This piece joins the wearer's thigh to an above-knee artificial leg. Heights count from the lock's flange face, on the lock's axis.

The flange is 68 mm across, with a central boss 22 mm across and 9 mm high. Four metal spacers, 10 mm across and 12 mm long, stand on it on a 36 mm square. A 64 mm guide dish is bolted down onto them. Its underside is flat at 12 mm height outside a 40 mm circle, and cones down to 9 mm at the boss. Its upper face rises outwards at 10° to 18.5 mm height at the rim, where the socket's inside takes over.

A silicone liner fills the inside. From the scan of a typical limb, it measures 100 × 118 mm at height 70, 108 × 130 at 110 and 116 × 138 at 140, the last section rising 16° outwards.

Worst load: 1470 N with 209 N m of forward bending. Expect sweat, and -10 to 60 °C. We need 1,000 a year, no two limbs alike.

No two are alike, so any mould or cast would be used once. I print each one in PA12 powder straight from the scan.

The wall is 3 mm over the middle. At height 70 the outside is 106 × 124 mm, and 209 N m over a section modulus of 29,900 mm³ makes 7 MPa, about a seventh of the material's strength. Round the dish the inside draws in faster than the outside, which leaves 9 to 14 mm. At the brim the wall is drawn 4 mm thick, and the brim's edges are rounded to 1.2 mm.

The end is the delicate place, because nylon creeps under bolt preload. It is therefore 11.8 mm thick against the spacers' 12 mm: the bolts clamp metal, and a 0.2 mm bed of epoxy takes up the print's variation. Four 10.1 mm holes pass the spacers, and a 22.6 mm hole clears the boss. The upper face of the end copies the dish's flat and cone, so the dish supports it all round.

CAD program (CadQuery, mm):

```python
"""Socket. Here z counts from the lock's underside: the flange face, the brief's zero, lies at z = 31."""

import math
import cadquery as cq


def sin(angle):
    return math.sin(math.radians(angle))


def cos(angle):
    return math.cos(math.radians(angle))


def tan(angle):
    return math.tan(math.radians(angle))


PLATE_HOLES = 36
LOCK_BOSS_D = 22
SOCKET_Z = 31
SOCKET_END = 12
SPACER_D = 10
SOCKET_BED = 0.2  # the sintered end is bedded on flange, spacers and dish in epoxy, which takes up what its thickness strays
DISH_D, DISH_Z, DISH_T, DISH_FLAT, DISH_SLOPE, DISH_PLAY = 64, 40, 6, 40, 10, 0.3
HOLLOW_HEAD_D = 24
DISH_WELL = HOLLOW_HEAD_D + 0.5
LINER_CAP_Z = DISH_Z + DISH_T
SOCKET_WALL = 4  # at the brim; it is thinner over the middle, where the whole leg's moment makes 7 MPa, and much thicker round the dish, as the inside is lifted there
SOCKET_R = DISH_D / 2 + DISH_PLAY + SOCKET_WALL
SOCKET_ROWS = [(SOCKET_Z, 0, SOCKET_R, SOCKET_R, 0, 1, 0), (48, -1, 44, 46, 0, 0.66, 0.7), (70, -3, 49, 55, 0, 0.32, 1), (100, -3, 53, 62, 3, 0.08, 1), (140, -4, 57, 68, 9, 0, 1),
               (172, -5.5, 61, 72, 16, 0, 1), (193, -6.5, 65, 75, 20, 0, 0.8), (206, -9, 72, 81, 22, 0, 0)]
SOCKET_LIFT = LINER_CAP_Z + (SOCKET_R - SOCKET_WALL - DISH_WELL / 2) * tan(DISH_SLOPE) - SOCKET_Z


def eased(rows, count):
    """Rows at even steps, on curves that pass through the given rows and never overshoot them."""
    steps = [max(abs(v - u) for u, v in zip(a, b)) for a, b in zip(rows, rows[1:])]
    rates = [[(v - u) / h for u, v in zip(a, b)] for a, b, h in zip(rows, rows[1:], steps)]
    slopes = [rates[0], *([2 * p * q / (p + q) if p * q > 0 else 0 for p, q in zip(a, b)] for a, b in zip(rates, rates[1:])), rates[-1]]
    out = []
    for i in range(count):
        s, k = i * sum(steps) / (count - 1), 0
        while k < len(steps) - 1 and s > steps[k]:
            s, k = s - steps[k], k + 1
        t, h = s / steps[k], steps[k]
        out.append([(1 + 2 * t) * (1 - t) ** 2 * a + t * (1 - t) ** 2 * h * p + t * t * (3 - 2 * t) * b + t * t * (t - 1) * h * q
                    for a, b, p, q in zip(rows[k], rows[k + 1], slopes[k], slopes[k + 1])])
    return out


def limb(inset=0, lift=0, past=0):
    """The socket's outer form, or a form so far inside it with the guide dish's cone for its floor."""
    rows = [(z + lift * share, *(half - max(inset - thinning, 0) for half in (a, b)), x, slant) for z, x, a, b, slant, share, thinning in SOCKET_ROWS]
    rows[-1] = (rows[-1][0] + past, rows[-1][1] + past / 2, rows[-1][2] + past / 2, *rows[-1][3:])
    z0, r0 = rows[0][:2]
    sections = [
        cq.Workplane(cq.Plane((x, 0, z), (cos(slant), 0, sin(slant)), (-sin(slant), 0, cos(slant)))).ellipse(a, b).val()
        for z, a, b, x, slant in eased(rows, 20)
    ]
    form = cq.Workplane(obj=cq.Solid.makeLoft(sections))
    if inset:
        floor = z0 - (r0 - DISH_WELL / 2) * tan(DISH_SLOPE)
        form = form.union(
            cq.Workplane("XZ")
            .polyline([(0, floor), (DISH_WELL / 2, floor), (r0, z0), (0, z0)])
            .close()
            .revolve(360, (0, 0, 0), (0, 1, 0))
        )
    return form


def dish_underside(rim, under=0):
    """From the lock's boss up a cone to the flat ring that the spacers stand under."""
    return [(LOCK_BOSS_D / 2 + DISH_PLAY, DISH_Z - under), (DISH_FLAT / 2, SOCKET_Z + SOCKET_END - under), (rim, SOCKET_Z + SOCKET_END - under)]


boss, rim = LOCK_BOSS_D / 2 + DISH_PLAY, DISH_D / 2 + DISH_PLAY
dish = (
    cq.Workplane("XZ")
    .polyline([(0, SOCKET_Z), (boss, SOCKET_Z), *dish_underside(rim + 0.1, SOCKET_BED), (rim + 0.1, LINER_CAP_Z + 8), (0, LINER_CAP_Z + 8)])
    .close()
    .revolve(360, (0, 0, 0), (0, 1, 0))
)
spacers = (
    cq.Workplane("XY", origin=(0, 0, SOCKET_Z))
    .rarray(PLATE_HOLES, PLATE_HOLES, 2, 2)
    .circle((SPACER_D + 0.1) / 2)
    .extrude(SOCKET_END + 1)
)

result = (
    limb()
    .cut(limb(SOCKET_WALL, SOCKET_LIFT, 2))
    .faces(">Z")
    .edges()
    .fillet(1.2)
    .cut(dish)
    .cut(spacers)
)
```
